- Drives a slewing ring. One design serves both axes of a welding positioner.
- Rings: module 5, 20° pressure angle, hardened. One has 93 teeth, 50 wide, which start 3 from the shaft's shoulder; the other has 99 teeth, 38.5 wide, which start 13.5 from it. At least 49 mm of the wider one should engage.
- Ratio: at least 4:1 on either ring.
- Shafts: 55 diameter, 45 long, with a 68 shoulder. One has two opposite keys, the other has one; each is 16 wide and stands 4 proud.
- A cap of 70 diameter and 7 thick, with a screw into the shaft's end, holds the part on.
- Load: 4,200 N m at the 93-tooth ring, rated, and twice that at peak, in both directions. No play on the shaft is allowed.
- Greased, and enclosed with some dust.
- 60 a year.

With 23 teeth the ratios are 4.04 and 4.30, and the 102.5 root circle leaves 19 mm of metal over the keyways.

Rated tooth force is 4,200 / 0.2325 = 18.1 kN. With a form factor of 0.33, root stress is 18,100 / (49 × 5 × 0.33) ≈ 224 MPa, and twice that at peak. Case-hardened 16MnCr5 suits this and resists wear.

Keys alone would rock under reversing load. The bore is therefore ground to 54.95, last of all, and the pinion is shrunk on at 200 °C. Friction carries the rated torque and the keys share the peak. Two opposite keyways suit both shafts.

It is 52 wide. A recess 72 across and 6.5 deep takes the cap; its floor lies 45.5 from the shoulder, so the cap presses on the pinion and not on the shaft's end.

The teeth are hobbed 0.08 thin for backlash, and 2 mm chamfers help them slide into mesh.

CAD program (FreeCAD, mm):

```python
"""Pinion."""

import math
import FreeCAD as App
import Part
from FreeCAD import Vector

LEAD_IN = 1  # chamfer on bores and spigots
MODULE, PRESSURE_ANGLE, ROOT_R = 5, 20, 2.2
BACKLASH = 0.08  # taken off the tooth thickness at the pitch circle
PINION_TEETH, PINION_W, TOOTH_CHAMFER = 23, 52, 2
PINION_D = MODULE * (PINION_TEETH + 2)
JOURNAL_D = 55
PINION_SHRINK = 0.05  # ground to suit its shaft and shrunk on at 200 C; friction holds the rated torque, and the keys share the peak
PINION_BORE = JOURNAL_D - PINION_SHRINK
KEY_W = 16
KEYWAY_RISE = 4.3
KEYWAY_R = 0.5
CAP_RECESS_D = 72
CAP_RECESS = 6.5
CAP_RECESS_R = 0.8


def polar(radius, angle):
    return Vector(radius * math.cos(math.radians(angle)), radius * math.sin(math.radians(angle)), 0)


def arc(start, middle, end):
    return Part.Arc(start, middle, end).toShape()


def gear_outline(teeth, thinning=0):
    """Involute spur gear with a tooth on the X axis."""
    pitch = MODULE * teeth / 2
    base, root, tip = pitch * math.cos(math.radians(PRESSURE_ANGLE)), pitch - 1.25 * MODULE, pitch + MODULE
    involute = lambda r: math.tan(a := math.acos(min(base / r, 1))) - a
    half = lambda r: math.degrees((math.pi * MODULE / 2 - thinning) / (2 * pitch) + involute(pitch) - involute(r))
    blend = math.degrees(ROOT_R / root)
    foot = half(root) + blend
    radii = [base + (tip - base) * (k / 4) ** 1.5 for k in range(5)]
    edges = []
    for k in range(teeth):
        mid = 360 * k / teeth
        sides = []
        for side in (-1, 1):
            flank = [polar(r, mid + side * half(r)) for r in radii]
            fillet = arc(polar(root, mid + side * foot), polar(root + 0.3 * ROOT_R, mid + side * (foot - 0.65 * blend)), flank[0])
            spline = Part.BSplineCurve()
            spline.interpolate(flank)
            sides.append([fillet, spline.toShape()])
        # up one flank, over the tip, down the other flank and along the root
        edges += sides[0]
        edges.append(arc(polar(tip, mid - half(tip)), polar(tip, mid), polar(tip, mid + half(tip))))
        edges += sides[1][::-1]
        edges.append(arc(polar(root, mid + foot), polar(root, mid + 180 / teeth), polar(root, mid + 360 / teeth - foot)))
    return Part.Face(Part.Wire(edges))


def tooth_chamfer():
    """The ring that is turned off each end of the teeth, so that they slide into mesh."""
    r, c = PINION_D / 2, TOOTH_CHAMFER
    ring = Part.makeCylinder(r + 2 * c, 3 * c, Vector(0, 0, -c))
    ring = ring.cut(Part.makeCone(r - 2 * c, r + c, 3 * c, Vector(0, 0, -c)))
    # the seam lies in a tooth gap, so that it splits no chamfer
    return ring.rotated(Vector(0, 0, 0), Vector(0, 0, 1), 180 / PINION_TEETH)


part = gear_outline(PINION_TEETH, BACKLASH).extrude(Vector(0, 0, PINION_W))
ring = tooth_chamfer()
part = part.cut(ring)
part = part.cut(ring.mirror(Vector(0, 0, PINION_W / 2), Vector(0, 0, 1)))

# bore, with its lead-in at the bottom
part = part.cut(Part.makeCylinder(PINION_BORE / 2, PINION_W))
part = part.cut(Part.makeCone(PINION_BORE / 2 + LEAD_IN, PINION_BORE / 2 - LEAD_IN, 2 * LEAD_IN))

# cap recess, with a rounded floor corner
floor = PINION_W - CAP_RECESS
recess = Part.makeCylinder(CAP_RECESS_D / 2, CAP_RECESS, Vector(0, 0, floor))
recess = recess.makeFillet(CAP_RECESS_R, [e for e in recess.Edges if e.BoundBox.ZMax < floor + 0.1])
part = part.cut(recess)

# two opposite keyways
length = JOURNAL_D + 2 * KEYWAY_RISE
keyways = Part.makeBox(length, KEY_W, PINION_W, Vector(-length / 2, -KEY_W / 2, 0))
keyways = keyways.makeFillet(KEYWAY_R, [e for e in keyways.Edges if e.BoundBox.ZLength > 1])
part = part.cut(keyways)

result = part
Part.show(result)
```
